- Passes a gearmotor's torque to a wheel axle's gear: 17 N m continuous, 51 N m when starting, up to about 195 rpm, both directions.
- Mating gear: 27 teeth, module 2, 20° pressure angle, 20 mm wide, 56 mm between centres.
- z runs along the shaft from the middle of the teeth, positive away from the motor.
- Two bearings, 25 × 37 × 7 mm, with their inner faces at z ±12. The motor's shaft must not carry tooth force.
- Motor shaft: 14 mm, with a 5 mm key whose top is 9 mm from the axis. Its shoulder is at z −21, its end at z 9, with an M5 thread in the end.
- A 20 mm washer on that thread holds the pinion.
- Runs in grease; starts and stops all day. 400 a year.

Centres of 56 mm at module 2 make 56 teeth in all, so this gear has 29. At 51 N m on a 29 mm pitch radius the teeth push with 1.76 kN. Bending is about 1,760 / (20 × 2 × 0.36) = 122 MPa, which is modest. Wear from constant starting matters more, so the gear is hobbed from 16MnCr5 and case-hardened.

Teeth and both journals are one piece, which lets the two bearings take the tooth force and leaves the motor's shaft only to turn it. Shoulders of 28 mm set the bearings at z ±12. Bore and journals are ground after hardening, so they run true to each other.

The body reaches from z −21, where it meets the shaft's shoulder, to z 19, level with the outer bearing. That is 10 mm past the shaft's end, so the washer clamps the pinion and not the shaft. At the keyway's corners about 2.9 mm of journal remains.

CAD program (CadQuery, mm):

```python
"""Pinion. It runs in two bearings of its own, so that the gearbox's shaft bears no tooth force."""

import math
import cadquery as cq

MODULE = 2
PINION_TEETH = 29
GEAR_W = 20
BACKLASH = 0.1
TRAVEL_FLANGE = (60, 40, 52, 14)  # gearbox: outside, pilot, bolt circle, shaft
CASE_HALF = 12
PINION_BEARING = (25, 37, 7)
PINION_SHOULDER, PINION_END = -21, CASE_HALF + PINION_BEARING[2]
PRESS = 0.02


def polar(radius, angle, at=(0, 0)):
    return at[0] + radius * math.cos(math.radians(angle)), at[1] + radius * math.sin(math.radians(angle))


def gear_teeth(teeth):
    """Involute teeth of 20 degrees, the first on the x axis."""
    pitch = MODULE * teeth / 2
    base, root, tip = pitch * math.cos(math.radians(20)), pitch - 1.25 * MODULE, pitch + MODULE
    involute = lambda radius: math.tan(math.acos(base / radius)) - math.acos(base / radius)
    half = lambda radius: math.degrees((math.pi * MODULE / 2 - BACKLASH) / (2 * pitch) + involute(pitch) - involute(radius))
    radii = [base + (tip - base) * k / 4 for k in range(5)]
    profile = cq.Workplane("XY", origin=(0, 0, -GEAR_W / 2)).moveTo(*polar(root, -half(base)))
    for angle in (k * 360 / teeth for k in range(teeth)):
        rising, falling = ([polar(radius, angle + way * half(radius)) for radius in radii] for way in (-1, 1))
        profile = (
            profile.lineTo(*rising[0])
            .spline(rising[1:], includeCurrent=True)
            .threePointArc(polar(tip, angle), falling[-1])
            .spline(falling[-2::-1], includeCurrent=True)
            .lineTo(*polar(root, angle + half(base)))
            .threePointArc(polar(root, angle + 180 / teeth), polar(root, angle + 360 / teeth - half(base)))
        )
    return profile.close().extrude(GEAR_W)


PINION_BORE, PINION_JOURNAL = TRAVEL_FLANGE[3] + 0.02, PINION_BEARING[0] + PRESS / 2  # k5


def gear(teeth, bore, journal, start, end):
    """A gear between two journals, with a shoulder for each bearing."""
    shoulder = round(journal) + 3
    return (
        cq.Workplane("XY", origin=(0, 0, start))
        .circle(journal / 2)
        .extrude(end - start)
        .union(cq.Workplane("XY").circle(shoulder / 2).extrude(CASE_HALF, both=True))
        .union(gear_teeth(teeth))
        .faces(">Z")
        .workplane(origin=(0, 0, end))
        .hole(bore)
        .faces("<Z or >Z")
        .edges()
        .chamfer(0.5)
    )


PINION_KEY = (5, TRAVEL_FLANGE[3] / 2 + 2.3)  # DIN 6885: the keyway's width, and its top from the axis

keyway = cq.Workplane("XY", origin=(0, 0, PINION_SHOULDER)).box(
    PINION_KEY[1], PINION_KEY[0], PINION_END - PINION_SHOULDER, centered=(False, True, False)
)

result = gear(PINION_TEETH, PINION_BORE, PINION_JOURNAL, PINION_SHOULDER, PINION_END).cut(keyway)
```
